- Clamps a 25 mm square tool shank sideways in a turret's slot, over a length of 70 mm.
- Datum: the shank's free side and the slot's mouth.
- Opposite the shank is a hardened-and-tempered steel face at 8 degrees. It is 17 mm from the shank at the mouth and closer below.
- A flat foot, 3 mm thick, lies 22 mm below the mouth.
- M6 threads in the slot's floor: 7.5 mm from the shank, 18 and 52 mm from the outer end.
- Shanks may be up to 0.4 mm undersize.
- Nothing may stand out of the mouth; chips catch there.
- It must come loose with the same hexagon key.
- Screws pull 8 kN each.
- Coolant; 3,600 pieces a year.

Two M6 screws pull the wedge in, and its 8 degree flank turns that into side thrust. It starts flush with the mouth and is 18.5 mm high, so it can sink 3.5 mm before it meets the foot. That closes 3.5 x tan 8° = 0.49 mm, enough for the thinnest shank.

While sinking it also moves 0.49 mm sideways, but the screws can't. Their holes are therefore 7 mm wide and centred for half the draw. The heads lie in counterbores 6 mm deep.

Friction on both sides holds a slope this shallow, so the wedge stays stuck when the screws are out. A third hole, in the middle, is threaded M6. One of the clamping screws, turned into it, pushes on the foot and lifts the wedge.

It is milled from quenched and tempered square bar, the flank in tilted jaws. The steel resists bruising by the shank; blackening slows rust.

The model, in build123d:

```python
"""Tool wedge. Drawn into the slot, it presses the shank against the slot's wall; one of its screws, in the middle thread, lifts it out again"""

import math
from build123d import *

COUNTERBORE = {5: 10, 6: 11, 8: 14.5, 10: 17.5, 12: 20}
SHANK = 25
SLOT_LENGTH = 70
TOOL_WEDGE = 17
TOOL_TAPER = 8
TOOL_WEDGE_SCREWS, TOOL_WEDGE_SCREW_Y, TOOL_WEDGE_DRAW, PACKER_FOOT = (-18, -52), 7.5, 3.5, 3  # the pair from the slot's outer end
CUT = Mode.SUBTRACT


def outline(points, radius=0):
    """A polygon; a third number after a corner is its own radius."""
    with BuildSketch() as shape:
        Polygon(*[p[:2] for p in points], align=None)
        for p in points:
            if r := p[2] if len(p) > 2 else radius:
                fillet(shape.vertices().sort_by_distance((*p[:2], 0))[0], r)
    return shape.sketch


def prism(axis, span, points, radius=0):
    """An outline drawn along "x" (points are y, z), "y" (x, z) or "z" (x, y)."""
    plane = {"x": Plane.YZ.offset(span[0]), "y": Plane.XZ.offset(-span[1]), "z": Plane.XY.offset(span[0])}[axis]
    with BuildPart() as bar:
        with BuildSketch(plane):
            add(outline(points, radius))
        extrude(amount=span[1] - span[0])
    return bar.part


def round_bar(diameter, z0, z1, mode=Mode.ADD):
    with Locations((0, 0, (z0 + z1) / 2)):
        Cylinder(diameter / 2, abs(z1 - z0), mode=mode)


def bore(diameter, z0, z1):
    round_bar(diameter, z0, z1, CUT)


TOOL_LEAN = math.tan(math.radians(TOOL_TAPER))
TOOL_WEDGE_HEIGHT, TOOL_WEDGE_SUNK, TOOL_WEDGE_HOLE = SHANK - PACKER_FOOT - TOOL_WEDGE_DRAW, 6, 7
TOOL_WEDGE_HEADS = [Pos(x, TOOL_WEDGE_SCREW_Y, -TOOL_WEDGE_SUNK) for x in TOOL_WEDGE_SCREWS]
TOOL_WEDGE_SEATS = [head * Pos(0, TOOL_WEDGE_DRAW * TOOL_LEAN / 2) for head in TOOL_WEDGE_HEADS]  # centred on the screws at half the draw
TOOL_WEDGE_JACK = Pos(-SLOT_LENGTH / 2, TOOL_WEDGE_SCREW_Y)

with BuildPart() as wedge:
    add(prism("x", (-SLOT_LENGTH, 0), [(0, 0), (0, -TOOL_WEDGE_HEIGHT), (TOOL_WEDGE - TOOL_WEDGE_HEIGHT * TOOL_LEAN, -TOOL_WEDGE_HEIGHT), (TOOL_WEDGE, 0)]))
    with Locations(*TOOL_WEDGE_SEATS):
        bore(TOOL_WEDGE_HOLE, -TOOL_WEDGE_HEIGHT, 0)
        bore(COUNTERBORE[6], 0, TOOL_WEDGE_SUNK)
    with Locations(TOOL_WEDGE_JACK):
        bore(6, -TOOL_WEDGE_HEIGHT, 0)

result = wedge.part
```
